- Two of these hold the lower edge of an upright payload plate on a lander's deck.
- Datum: the line where the plate's back face, carried down, meets the level of the deck's top. The deck's edge is 1 mm behind it.
- Deck: 48 mm thick. An M6 x 60 screw comes up through it, 20 mm behind the datum.
- Payload plate: 19 mm thick, upright. An M4 x 25 screw comes through it from the front, 18 mm above the deck and in the same vertical plane as the M6.
- Load: up to 250 N downward at the plate, from customers' equipment.
- The back can't be reached once the plate is on, so nothing loose may be needed there.
- Eight a year, for use in halls and on test fields.

Two screws at right angles need threads in one solid piece, so this is a block: 30 mm deep, 20 wide and 32 high, sawn from 6061 bar and drilled and tapped in a jig. With eight a year, a bent or milled bracket would only add work.

The front face touches the plate. The 250 N act about 10 mm in front of the deck's edge, and the bolt stands 19 mm behind it, so it is pulled by some 140 N, which is little for M6.

The M6 thread is 14 mm deep, as the screw stands 12 mm out of the deck. It lies 5 mm behind the block's middle. The M4 thread enters the front face 18 mm up and is 8 mm deep, for the 6 mm of screw that pass the plate. With the M6 set back, about 7 mm of metal stay between the two holes, though their ends lie at nearly the same height.

The part in FreeCAD (millimetres):

```python
"""Plate foot. The origin is the middle of its underside, on the deck and 15 mm behind the datum; x points to the plate, z up."""

import FreeCAD as App
import Part
from FreeCAD import Vector

DECK_SKIN, DECK_CORE = 3, 42
DECK = DECK_CORE + 2 * DECK_SKIN
LOWER_DECK = 410
FLOOR = LOWER_DECK + DECK
PLATE_TOP = 988
PLATE_FEET = (160, 512)
PLATE_FOOT = (30, 20, 32)
PITCH = {2: 0.4, 2.5: 0.45, 3: 0.5, 4: 0.7, 5: 0.8, 6: 1, 8: 1.25, 10: 1.5, 12: 1.75, 16: 2}
X, Z = Vector(1, 0, 0), Vector(0, 0, 1)


def tap(part, points, way, size, deep):
    """Blind tapped holes: the thread, then the core hole and the drill's point."""
    core, floor = (size - PITCH[size]) / 2, deep + 2 * PITCH[size]
    for p in points:
        start = Vector(*p)
        thread = Part.makeCylinder(size / 2, deep, start, way)
        drill = Part.makeCylinder(core, floor - deep, start + way * deep, way)
        point = Part.makeCone(core, 0, 0.6 * core, start + way * floor, way)
        part = part.cut(thread.fuse(drill).fuse(point))
    return part


foot = Part.makeBox(*PLATE_FOOT, Vector(-PLATE_FOOT[0] / 2, -PLATE_FOOT[1] / 2, 0))
foot = tap(foot, [(-5, 0, 0)], Z, 6, 14)
foot = tap(foot, [(PLATE_FOOT[0] / 2, 0, PLATE_TOP - PLATE_FEET[1] - FLOOR)], X * -1, 4, 8)

result = foot
Part.show(result)
```
